Hoses and leads reach the moving parts of a laboratory robot through looped conduits. Four of the conduit ends each need a bracket, which makes 800 a year, all alike.

Each bracket is fixed to the face of an upright plate, 8 mm thick, with two M4 threads side by side, 24 mm apart. Measure from that face and from the line of the threads.

- The plate's top edge is 7 to 17 mm above the threads.
- The conduit's fitting stands upright beyond the plate, with its axis 24 mm from the face and its seat 69 mm up. It has an M25 x 1.5 thread that reaches 14 mm below the seat, a 36 mm head, and a lock nut 32 mm across flats.
- At one place a lead screw's nut holder passes below the fitting, up to 41 mm above the threads.

The loop's pull hasn't been measured; allow 20 N in any direction at the seat.

The fitting must stand on the far side of the plate, so the bracket is a simple angle that reaches over the plate's top edge. It is 2 mm 5052-H32, laser-cut and bent once, with an inside radius of 2 mm.

The seat's height leaves 14 mm between the end of the fitting's thread and the nut holder that passes below. The arm has a 25.5 mm hole for the thread. It is 44 mm wide and ends 20 mm past the axis, so it supports the whole 36 mm head. The lock nut's corners stay 3.5 mm from the bend.

The worst pull slants, with a lever of 73 mm to the screws. At the two screw holes 35 mm of width remains, and 20 x 73 / (35 x 2² / 6) = 63 MPa. This alloy yields at about 190 MPa.

The two 4.5 mm holes are 8 mm above the leg's lower edge. The bracket is symmetrical, so the same piece serves plates facing either way.

The part in build123d (millimetres):

```python
"""Conduit bracket. x = 0 is the leg's outer face, so the plate's face, from which the brief measures, lies at x = 2; z = 0 is the line of the threads."""

from build123d import *

X, Y, Z = Vector(1, 0, 0), Vector(0, 1, 0), Vector(0, 0, 1)
CUT = Mode.SUBTRACT
CLEAR = {2: 2.4, 2.5: 2.9, 3: 3.4, 4: 4.5, 5: 5.5, 6: 6.6}
SHEET_T = 2
CONDUIT_THREAD = 25
BRACKET_H = 69
BRACKET_W = 44
BRACKET_ARM = 26
BRACKET_BOLTS = [(-12, 0), (12, 0)]


def on_x(x, points):
    return [Vector(x, y, z) for y, z in points]


def across(axis, at):
    """The sketch plane square to an axis: (y, z), (x, z) or (x, y)."""
    return Plane.YZ.offset(at) if axis == X else Plane.XZ.offset(-at) if axis == Y else Plane.XY.offset(at)


def folded(axis, span, line, thickness, inside=None):
    """Sheet along a centre line, bent at an inside radius of one thickness unless another is given."""
    with BuildSketch(across(axis, span[0])) as section:
        with BuildLine():
            FilletPolyline(*line, radius=(inside or thickness) + thickness / 2)
        trace(line_width=thickness)
    extrude(section.sketch, span[1] - span[0], dir=axis)


def rounds(points, way, d, length, mode=CUT):
    """Cylinders that start on a face whose normal is way, and run into it."""
    with Locations(*[Plane(p, z_dir=way) for p in points]):
        Cylinder(d / 2, length, align=(Align.CENTER, Align.CENTER, Align.MAX), mode=mode)


def drill(points, way, d, depth, sink=0, flat=False):
    """A plain hole; flat asks the shop for a flat floor."""
    rounds(points, way, d, depth)
    if sink:
        with Locations(*[Plane(p, z_dir=way) for p in points]):
            Cone(d / 2, sink / 2, (sink - d) / 2, align=(Align.CENTER, Align.CENTER, Align.MAX), mode=CUT)


leg, top = SHEET_T / 2, BRACKET_H - SHEET_T / 2
with BuildPart() as bracket:
    folded(Y, (-BRACKET_W / 2, BRACKET_W / 2), [(leg, -8), (leg, top), (BRACKET_ARM + 20, top)], SHEET_T)
    drill(on_x(0, BRACKET_BOLTS), -X, CLEAR[4], SHEET_T)
    drill([Vector(BRACKET_ARM, 0, BRACKET_H)], Z, CONDUIT_THREAD + 0.5, SHEET_T)

result = bracket.part
```
